A freezer rack has four decks, one above the other, open along the right side. This part ties their right front corners together. Users also grip it with one hand while they pull a drawer with the other, by up to 100 N when it is frozen in.

From the rack's front edge (x = 0) and underside (z = 0), the decks offer flat upright faces, all in one plane, from x = 0 to 24. The joints are at x = 6 and 19, at heights of 9, 60, 111 and 145 mm. The faces are stainless sheet, 0.6 mm thick at the top and bottom and 0.8 mm between. The part may stand at most 2 mm outside them and must stay within the rack's height of 154 mm, clear of the surface it stands on. It is used at -86 °C, washed, and autoclaved at 121 °C. Quantity: 1,000 a year.

All the joining faces lie in one plane, so a flat strip does the job without a bend. It is laser cut from 1.0 mm stainless steel 304, 25 mm wide and 150 mm high, and deburred because a hand holds it.

The width covers the decks' 24 mm faces and takes two spot welds side by side at each of the four levels. Two welds per level stop a deck from turning about a single spot. The thickness ratio to the decks is 1.7:1 at most, which spot welds well.

Gripped between two levels against a 100 N pull, the strip bends in its own plane: 100 x 51/4 = 1,275 N·mm on 1 x 25²/6 = 104 mm³, or 12 MPa. Its ends stop 2 mm short of the rack's top and underside, and its corners have a 3 mm radius for the hand.

CAD program (CadQuery, mm):

```python
"""Post; z = 0 is half its height, 77 mm above the rack's underside."""

import cadquery as cq

HEIGHT = 154
DRAWERS, DRAWER_PITCH = 3, 51
SHEET = 0.6
POST_T = 1.0
UPRIGHT_H = 150
POST_W = 25
POST_R = 3
WELD_D, WELD_DENT = 3, SHEET / 10  # the electrodes press these dents when the pieces are welded in their jigs; nothing cuts them
WELD_UP = 9
FRONT_WELD_PITCH = 13
WELD_ROWS = [i * DRAWER_PITCH + WELD_UP - HEIGHT / 2 for i in range(DRAWERS)] + [HEIGHT / 2 - WELD_UP]
POST_WELD_X = [(POST_W + s * FRONT_WELD_PITCH) / 2 for s in (-1, 1)]
FRONT_WELDS = [(x, z) for z in WELD_ROWS for x in POST_WELD_X]


weld_spots = (
    cq.Workplane("XZ", origin=(0, -POST_T, 0))
    .pushPoints(FRONT_WELDS)
    .circle(WELD_D / 2)
    .extrude(-WELD_DENT)
)

post = (
    cq.Workplane("XZ")
    .rect(POST_W, UPRIGHT_H, centered=(False, True))
    .extrude(POST_T)
    .edges("|Y")
    .fillet(POST_R)
    .cut(weld_spots)
)

result = post
```
